- Ends the upward stroke of a robot's tool shaft by landing on a urethane bumper, Ø34 outside and Ø18 inside.
- Shaft: Ø16, hardened, hollow, with ball grooves that begin 32.5 mm above its tip. It can't be drilled.
- The landing face must lie 42 mm above the tip; the lowest 28 mm belong to the customer's tool.
- It must be removable, because the cover above it comes off over the shaft's end, and it must go back to the same height.
- The lift drive can push with 375 N.
- Indoors, exposed to splashes. One per robot, 150 a year.

The shaft can't be drilled and the stop has to come off, so it grips by friction. It is a collar with a 16 mm bore, slit on one side by 1.5 mm and closed by an M4 screw.

A tight M4 pulls with about 3.9 kN. Counting only twice that force on the shaft, at a friction of 0.1, the grip is 780 N, about double the drive's 375 N. A crash at full speed adds the moving mass, and whether the collar then slips has to be tested.

Ø34 matches the bumper, so the whole ring is pressed. The height of 11.5 mm leaves 1.75 mm of steel on either side of the Ø8 seat for the screw's head, and keeps 30.5 mm of the shaft free for the tool. The head is sunk in that seat, and stands less than 1 mm out of the collar's outline.

Nothing on the collar or the shaft sets its height. Whoever refits it must set its underside 30.5 mm from the shaft's tip with a depth gauge before tightening the screw, and check that measure after a crash.

C45 bears the clamping and the blows. The collar is turned, slit, drilled and blackened. Blackening alone hardly keeps off rust where water splashes, so the collar is oiled after it, and again whenever the shaft is greased. The friction of 0.1 allows for the oil.

The part in CadQuery (millimetres):

```python
"""Lower stop. z = 0 is its underside, 30.5 mm above the shaft's tip; its top lands on the bumper."""

import cadquery as cq

SHAFT_D = 16
LEAD_IN = 0.5                               # chamfer of the outer corners
STOP_COLLARS = {"upper": (31, 8, 292.5, 3), "lower": (34, 11.5, 30.5, 4)}   # diameter, height, z, screw
CLEAR = {3: 3.4, 4: 4.5, 5: 5.5}

SLIT, CLAMP_SEAT, HEAD_SEAT = 1.5, 4, {3: 6.5, 4: 8}


def clamp_screw(which):
    """Where a stop collar's screw bears, with Z toward its head."""
    d, height, _, _ = STOP_COLLARS[which]
    return cq.Workplane("XZ", origin=((d + SHAFT_D) / 4, -CLAMP_SEAT, height / 2))


which = "lower"

d, height, _, screw = STOP_COLLARS[which]

result = (
    cq.Workplane("XY")
    .circle(d / 2)
    .circle(SHAFT_D / 2)
    .extrude(height)
    .edges("%CIRCLE")
    .edges(cq.selectors.RadiusNthSelector(-1))
    .chamfer(LEAD_IN)
    .edges("%CIRCLE")
    .edges(cq.selectors.RadiusNthSelector(0))
    .chamfer(0.3)
    .cut(cq.Workplane("XY").box(d, SLIT, height, centered=(False, True, False)))
    .cut(clamp_screw(which).circle(HEAD_SEAT[screw] / 2).extrude(d))
    .cut(clamp_screw(which).circle(CLEAR[screw] / 2).extrude(-CLAMP_SEAT))
    .cut(clamp_screw(which).circle(screw / 2).extrude(-d))
)
```
